- Carries one of the two bearing blocks of a spray bar, out beyond the end of a wash cart's chassis.
- Datum: the bar's axis. The chassis ends in an upright face 134.4 mm behind it; that face is 50.8 mm high, with its top edge level with the axis.
- The block is 25 mm wide and 124 mm long, centred under the axis, with its underside 25.4 mm below it. Two M8 bolts, tightened to only 3 N m, pass down through it, 45 mm ahead of the axis and 45 mm behind.
- A 3 mm upright brace plate stands on the support's centre line, over the 66 mm nearest the chassis.
- Worst load: 295 N level at the axis, from the cylinder that tilts the bar, with 60 N of jet recoil upward.
- Wet, with detergent; water must not collect.
- 96 a year.

The block's underside is level with the middle of the chassis face, so a 25.4 mm square tube fits exactly between there and the face's lower edge. It also matches the block's 25 mm width.

At the root the moment is 295 x 38 mm plus 60 x 134 mm, about 19 N m. With a 3 mm wall that is roughly 12 MPa, before the brace plate helps. The thick wall is there for the bolts, which clamp straight through the hollow tube without sleeves.

I saw it to 200.4 mm, which leaves 4 mm beyond the block, and drill two 9 mm holes through both walls, 89.4 and 179.4 mm from the chassis. The outer end stays open, so water runs out. It is 304 and is welded to the chassis.

CAD program (FreeCAD, mm):

```python
"""Bar support. Origin: middle of its chassis end; z runs out from the chassis and x is up, so the bar's axis crosses at x = 38.1, z = 134.4."""

import FreeCAD as App
import Part
from FreeCAD import Vector

SUPPORT, SUPPORT_WALL, SUPPORT_R = 25.4, 3, 4
CLEAR = {4: 4.5, 6: 6.6, 8: 9, 10: 11}  # clearance holes by screw
CHASSIS_Y = 609.6  # half length
BAR_Y = 744
BLOCK_L = 124
BLOCK_BOLT = 45
SUPPORT_L = BAR_Y + BLOCK_L / 2 + 4 - CHASSIS_Y
X = Vector(1, 0, 0)
SIDES = (1, -1)


def rounded_bar(length, size, r):
    """Square bar along z from 0, with rounded long edges."""
    bar = Part.makeBox(size, size, length, Vector(-size / 2, -size / 2, 0))
    long_edges = [e for e in bar.Edges if abs(e.CenterOfMass.z - length / 2) < 1e-3]
    return bar.makeFillet(r, long_edges)


def box_section(length, size, wall, r):
    """Square tube along z from 0."""
    return rounded_bar(length, size, r).cut(rounded_bar(length, size - 2 * wall, r - wall))


support = box_section(SUPPORT_L, SUPPORT, SUPPORT_WALL, SUPPORT_R)

# through both walls along x
for z in [BAR_Y - CHASSIS_Y + s * BLOCK_BOLT for s in SIDES]:
    support = support.cut(Part.makeCylinder(CLEAR[8] / 2, 2 * SUPPORT, Vector(-SUPPORT, 0, z), X))

result = support
Part.show(result)
```
